Five of these fasteners clamp a solenoid's iron sheets between two steel side plates, a grip of 13.4 mm through 2.1 mm holes, and 500,000 are used a year. Each takes 24 N across its axis when the plunger is dragged against its outer stop, besides the knocks of every landing. Around each hole's centre the plates are free to a radius of 2.5 mm, and screwdrivers pass 2.8 mm out from the plates' faces; the joint is never undone.

Shear is slight: 24 N over two planes of a 2 mm shank is about 4 MPa. What matters is clamping a stack of loose sheets for good, so I choose a solid rivet of soft C10C steel that can be upset cold.

The 2.0 mm shank enters the 2.1 mm holes freely, even through two dozen layers. The head is 2.8 mm across and 2.2 mm high, formed in one blow from the wire; it stays inside the free radius and below the screwdrivers' path. The tail is upset on a bench press to 3 mm across and 1 mm high, over the far plate. Both ends bear on the steel side plates, so the thin sheets are pressed flat and not dimpled. The rivet is blackened before it is set.

The part in CadQuery (millimetres):

```python
"""Yoke rivet."""

import cadquery as cq

SHEET = 0.5  # the laminations: electrical steel strip, bought with insulating varnish on both faces
PLATE = 1.2
YOKE_SHEETS = 22
STACK = YOKE_SHEETS * SHEET
FRAME = STACK + 2 * PLATE
YOKE_RIVET_D = 2
YOKE_HEAD_D, YOKE_HEAD_H = 2.8, 2.2
YOKE_TAIL_D, YOKE_TAIL_H = 3, 1

head = cq.Workplane("XY").circle(YOKE_HEAD_D / 2).extrude(-YOKE_HEAD_H).faces("<Z").edges().fillet(0.3)
shank = cq.Workplane("XY").circle(YOKE_RIVET_D / 2).extrude(FRAME)
tail = (
    cq.Workplane("XY", origin=(0, 0, FRAME))
    .circle(YOKE_TAIL_D / 2)
    .extrude(YOKE_TAIL_H)
    .faces(">Z")
    .edges()
    .fillet(0.4)
)

result = shank.union(head).union(tail)
```
